A charging lead has three cable clamps: one on a thin mains cord and two on a thicker vehicle cable. One design of this part must serve all three.

- Jackets: rubber, 8.5 mm and 14 mm. Each lies on a plastic rib and must end up 15% flatter, half of that from above.
- Seats: two plastic screw bosses, 26 mm apart, the cable midway. They lie 0.25 mm above the axis of the 8.5 mm jacket, and 2.6 mm above that of the 14 mm jacket.
- Screws: 2.9 mm tapping, head 5.5 mm.
- Room: 39 mm across the cable, 14 mm along it.
- A pull of 100 N on the cable must not reach the cores.
- Inside closed housings, -25 to +40 C, some damp.
- 90,000 a year.

For both jackets the flattened top comes to the same height above the seats: 3.61 - 0.25 and 5.95 - 2.6, about 3.4 mm. So one bent strap fits all three places, and its feet on the bosses set the squeeze, whatever the screwdriver does.

The strap is 1.9 mm mild steel, 10 mm wide, zinc plated against damp and made in a progressive die. Two 45 degree bends on each side lift the middle by 3.4 mm. The slopes lean outward and leave the jacket room to spread.

With friction of 0.5 on two faces, 100 N of pull needs 100 N of clamping, 50 N at each screw. The middle then bears at most 50 x 13 / (10 x 1.9² / 6) = 108 MPa, which mild steel takes without setting.

The 3.2 mm holes are 26 mm apart, with 3.2 mm of metal outside them. The whole is 35.7 mm long. The grip itself is to be tested by pulling.

CAD program (build123d, mm):

```python
"""Saddle."""

from math import cos, radians, sin
from build123d import *

DRAFT, CUT = 0.6, Mode.SUBTRACT
TAP_CLEAR = 3.2
SADDLE = (3.6, -45, 2.4, 45, 8.5)
SADDLE_T = 1.9
SADDLE_W = 10
SADDLE_HOLES = 13
SADDLE_RISE = 3 * SADDLE_T * (1 - cos(radians(SADDLE[3]))) + SADDLE[2] * sin(radians(SADDLE[3]))


def rise(outline, z0, z1, at=((0, 0),), draft=DRAFT, mode=Mode.ADD):
    """Drafted bosses, ribs or cored holes that narrow from z0 toward z1. outline: a face, a diameter, or (x size, y size[, radius])."""
    if not isinstance(outline, Face):
        with BuildSketch() as sketch:
            Circle(outline / 2) if not isinstance(outline, tuple) else RectangleRounded(*outline) if len(outline) > 2 else Rectangle(*outline)
        outline = sketch.face()
    outline = outline if outline.normal_at().Z > 0 else -outline
    solid = Solid.extrude_taper(outline, (0, 0, abs(z1 - z0)), draft) if draft else Solid.extrude(outline, (0, 0, abs(z1 - z0)))
    solid = solid if solid.center().Z * (z1 - z0) > 0 else solid.mirror(Plane.XY)
    add([Pos(x, y, z0) * solid for x, y in at], mode=mode)


def bend_radius(t):
    return max(t, 1.4)


def folded(legs, t):
    """Section of a strip that is folded alike to both sides: flat, angle, flat, ... from the middle, underside at 0."""
    with BuildSketch(Plane.XZ) as section:
        with BuildLine():
            last = Line((0, t / 2), (legs[0], t / 2))
            for angle, length in zip(legs[1::2], legs[2::2]):
                last = JernArc(last @ 1, last % 1, bend_radius(t) + t / 2, angle)
                last = Line(last @ 1, last @ 1 + (last % 1) * length)
            mirror(about=Plane.YZ)
        trace(line_width=t)
    return section.sketch


with BuildPart() as saddle:
    extrude(folded(SADDLE, SADDLE_T), SADDLE_W / 2, dir=(0, 1, 0), both=True)
    rise(TAP_CLEAR, -SADDLE_RISE - 1, 0, [(-SADDLE_HOLES, 0), (SADDLE_HOLES, 0)], draft=0, mode=CUT)

result = saddle.part
```
